Nine times a year we need a quarter of the tapering tail of an underwater vehicle, giving lift and a smooth skin at 3,000 m. With u measured aft from the tail seam, the skin starts at radius 225 and must meet a metal tip of radius 44.5 at u = 595. The quarter lies between two 6 mm fins at right angles, whose middle planes pass through the axis. It bears on a bulkhead of radius 174 at u = 135 to 155, and on a spine of radius 40 that narrows to 20 between u = 520 and 555. Both offer M8 threads on the quarter's middle line, at u = 145 and 470, for screws with 10 mm shoulders. These are 16 mm long at the bulkhead and 50 mm at the spine, where they seat on flats 1 mm deep. Under each head, 16 mm across and 7 mm high, lie a 21 mm washer, 2 mm thick, and a rubber one pressed to 3 mm. Thruster cables, 6.5 mm thick, run along the fins up to 70 mm from the axis, and leave beside either fin near u = 415. From the seam to the bulkhead run the frame's rails, whose corners reach radius 172.6. The sea floods the inside.

Lift at 30 MPa calls for syntactic foam, routed from block and painted. The skin is two arcs, a short 300 mm shoulder and a long 2,485 mm flank, so it has no corner where it leaves the hull.

The inside touches metal only at the bulkhead and spine. Between them it opens to radius 80, which clears the cables and lets water through. The long edges stop 3.2 mm from each fin's middle plane, 0.2 mm off the plate.

Foam shrinks about 0.5% at this depth, or 1.6 mm over the 325 mm between the screws. The 13 mm holes give each 10 mm shoulder 1.5 mm of play all round, enough for the 0.8 mm at each end. Recesses of 24 mm sink the heads into the skin, though the rear one stands 1.6 mm proud at its aft edge.

Both long edges have a cable notch from u = 396 to 436, so the same block serves wherever the cable comes out.

The model, in CadQuery:

```python
"""Tail block."""

from math import cos, radians, sin, sqrt
import cadquery as cq

HULL_R = 225
SEAM = 2
RECESS_D = 24
SHELL_WASHER = (21, 2)
SHOULDER_L = {"block": 50, "nose": 25, "tail": 16}
PAD_T = 3
FOAM_HOLE = 13
GRIP = {kind: length - SHELL_WASHER[1] - PAD_T for kind, length in SHOULDER_L.items()}
TAIL_L, TAIL_END_R, TAIL_SHOULDER_R, TAIL_SHOULDER_ANGLE, TAIL_FLANK_R = 595, 45, 300, 11.5, 2485
TAIL_GAP = 3.2  # each side of a fin's middle plane
BULKHEAD_R = 174
SPINE_R = 40
SPINE_END_R = 20
SPINE_FLAT = (13, 1)  # diameter and depth of the spot faces for the screws' shoulders
TAIL_SCREWS = ((145, BULKHEAD_R + GRIP["tail"]), (470, SPINE_R - SPINE_FLAT[1] + GRIP["block"]))  # u, and the distance of the recess's floor from the axis
CABLE_NOTCH = (396, 436, 16)  # from, to, and how far from the fin's middle plane


def slab(x, y, z):
    """A box between pairs of coordinates."""
    return cq.Workplane("XY", origin=(x[0], y[0], z[0])).box(x[1] - x[0], y[1] - y[0], z[1] - z[0], centered=False)


def tail_screws():
    tools = cq.Workplane("XY")
    for u, v in TAIL_SCREWS:
        floor = cq.Workplane(cq.Plane(origin=(u, v / sqrt(2), v / sqrt(2)), xDir=(1, 0, 0), normal=(0, 1, 1)))
        hole = floor.circle(FOAM_HOLE / 2).extrude(-50)
        recess = floor.circle(RECESS_D / 2).extrude(50)
        tools = tools.add(hole.union(recess))
    return tools


def make_tail_block():
    shoulder = radians(TAIL_SHOULDER_ANGLE)
    skin = (
        cq.Workplane("XY")
        .lineTo(0, HULL_R)
        .radiusArc((TAIL_SHOULDER_R * sin(shoulder), HULL_R - TAIL_SHOULDER_R * (1 - cos(shoulder))), TAIL_SHOULDER_R)
        .radiusArc((TAIL_L - 1, TAIL_END_R), TAIL_FLANK_R)
        .lineTo(TAIL_L - 1, 0)
        .close()
        .revolve(90, (0, 0), (1, 0))
    )
    room = (
        cq.Workplane("XY")
        .lineTo(0, BULKHEAD_R)
        .lineTo(160, BULKHEAD_R)
        .radiusArc((172, BULKHEAD_R - 8), 13)
        .lineTo(208, 80)
        .lineTo(428, 80)
        .radiusArc((440, 72), 13)
        .lineTo(453, SPINE_R)
        .lineTo(522, SPINE_R)
        .radiusArc((572, SPINE_END_R + 1), 76)
        .lineTo(TAIL_L - 1, SPINE_END_R + 1)
        .lineTo(TAIL_L - 1, 0)
        .close()
        .revolve(90, (0, 0), (1, 0))
    )
    piece = skin.cut(room).intersect(slab((SEAM / 2, TAIL_L), (TAIL_GAP, HULL_R), (TAIL_GAP, HULL_R)))
    for tool in tail_screws().vals():
        piece = piece.cut(cq.Workplane(obj=tool))
    return (
        piece
        .cut(slab(CABLE_NOTCH[:2], (0, HULL_R), (0, CABLE_NOTCH[2])))
        .cut(slab(CABLE_NOTCH[:2], (0, CABLE_NOTCH[2]), (0, HULL_R)))
    )


result = make_tail_block()
```
